A magnet rotor's core consists of two packs of steel sheets, and this sheet ends each pack. The sheet below it has four humps, 4 x 2 mm and 0.4 high, at 20 mm each way from the axis; the outer face must stay flat, as the packs meet there.

Ten magnets, 21 mm wide, sit round the core with their flat backs 38 mm from the axis. The shaft is 32 mm across with a groove 3 mm wide and 1.5 deep. The second pack is the first one turned over, and its magnets must then stand 3° from those of the first. Only one press tool is available for the whole core. Top speed is 3000 rpm, and 60,000 sheets are needed a year.

The sheet carries flux like the rest of the core, so it is 0.5 mm M400-50A and leaves the same die. Where an ordinary sheet has humps, this one is pierced with four 4 x 2 mm slots. They grip the humps below, which are 0.4 mm high and so stay under its outer face. Nothing locks to the next pack, so the press ends one pack and starts another without a second tool.

Ten flats, 21.1 mm wide, take the magnets. The nibs between them have flanks about 1 mm high, which place the magnets while the adhesive sets.

A tab 2.9 mm wide in the 32.04 mm bore enters the shaft's groove. The flats are turned 1.5° from it, so a pack that is turned over stands 3° from the first.

CAD program (CadQuery, mm):

```python
"""Rotor end sheet. The two packs meet with their pierced ends, which tell one side from the other."""

import cadquery as cq

CORE_SEAT_D = 32
SPLINE_W, SPLINE_DEPTH = 3, 1.5  # the groove that clocks the rotor sheets
SLIP = 0.04
SHEET_T = 0.5
DIMPLE = (4, 2, 0.4)
POLES = 10
SKEW = 3
NIB_D = 80.8
TAB_PLAY = 0.1
MAGNET_AT = 38
MAGNET_W = 21
ROTOR_DIMPLE_PITCH = 40


def keyed_bore():
    """A bore for the core's seat with a tab for its groove."""
    tab = (
        cq.Workplane("XY")
        .center(0, CORE_SEAT_D / 2 - SPLINE_DEPTH + 2 * TAB_PLAY + SPLINE_W / 2)
        .rect(SPLINE_W - TAB_PLAY, SPLINE_W)
        .extrude(SHEET_T)
        .edges("|Z")
        .fillet(0.3)
    )
    return cq.Workplane("XY").circle((CORE_SEAT_D + SLIP) / 2).extrude(SHEET_T).cut(tab)


def rotor_sheet():
    """Ten flats between nibs, half the skew off the tab: turned over, a pack makes the second row."""
    flats = (
        cq.Workplane("XY")
        .polarArray(MAGNET_AT + MAGNET_W / 2, 90 + SKEW / 2, 360, POLES)
        .rect(MAGNET_W, MAGNET_W + TAB_PLAY)
        .extrude(SHEET_T)
    )
    return cq.Workplane("XY").circle(NIB_D / 2).extrude(SHEET_T).cut(flats)


# The last sheet of a pack has slots instead of dimples, and parts it from the next pack.
long, wide = DIMPLE[:2]
slots = (
    cq.Workplane("XY")
    .rarray(ROTOR_DIMPLE_PITCH, ROTOR_DIMPLE_PITCH, 2, 2)
    .rect(long, wide)
    .extrude(SHEET_T)
)

result = rotor_sheet().cut(slots).cut(keyed_bore())
```
